- Closes the back of a small sample-tube rack and serves as its grip.
- Datum: the rack's underside, at the middle of its rear edge.
- The rack is a folded aluminium sheet, open at the back and 78 mm wide. Its floor lies from 0 to 1.5 mm up, its top plate from 73.5 to 75 mm. Each has a notch in the rear edge, 30.2 mm wide and 2 mm deep.
- Tubes stand 105 mm high and come within 5 mm of the rear edge.
- A full rack weighs about 0.3 kg. Gloved hands lift it, and also press it down onto its tray.
- A pipetting arm passes above; stay below 180 mm.
- Spilt samples are wiped off with bleach.
- Four racks to a machine, so 600 a year.

One flat piece can do three jobs: stiffen the open rack, hold up its top plate and give the fingers a grip. I cut it by laser from 2 mm aluminium 5052-H32, which welds well to the rack and fills the 2 mm notches flush.

The main panel is 78 mm wide and fits between floor and top plate, from 1.5 to 73.5 mm. Its shoulders carry the top plate. A 30 mm tongue runs through both notches with 0.1 mm each side. Its lower end is level with the rack's underside, so a push on the grip goes straight into the tray and not through the welds.

The tongue rises to 129 mm, 24 mm above the tubes, where gloved fingers can take it without touching a tube. It stays well below the arm. The upper corners have a 4 mm radius. The edges are tumbled before welding, and the powder coat follows with the rack.

The part in CadQuery (millimetres):

```python
"""Tube rack back. The origin is the middle of the rack's underside; the datum at the rear edge lies at y = 31.8."""

import cadquery as cq

T, SIDE_T = 1.5, 2  # thickness of the rack's sheet, and of this plate
TUBE_RACK_GRIP = (30, 54)
TUBE_RACK = (78, 63.6, 75)

(w, length, height), (grip_w, grip_h) = TUBE_RACK, TUBE_RACK_GRIP
grip = (
    cq.Workplane("XZ", origin=(0, length / 2, 0))
    .rect(grip_w, 2 * (height + grip_h))
    .extrude(SIDE_T)
    .edges("|Y and >Z")
    .fillet(4)
    .intersect(
        cq.Workplane("XY").box(w, 2 * length, height + grip_h, centered=(True, True, False))
    )
) if False else (
    cq.Workplane("XZ", origin=(0, length / 2, 0))
    .center(0, (height + grip_h) / 2)
    .rect(grip_w, height + grip_h)  # the grip stands 24 over the tubes
    .extrude(SIDE_T)
    .edges("|Y and >Z")
    .fillet(4)
)
back = (
    cq.Workplane("XZ", origin=(0, length / 2, 0))
    .center(0, height / 2)
    .rect(w, height - 2 * T)
    .extrude(SIDE_T)
    .union(grip)
)

result = back
```
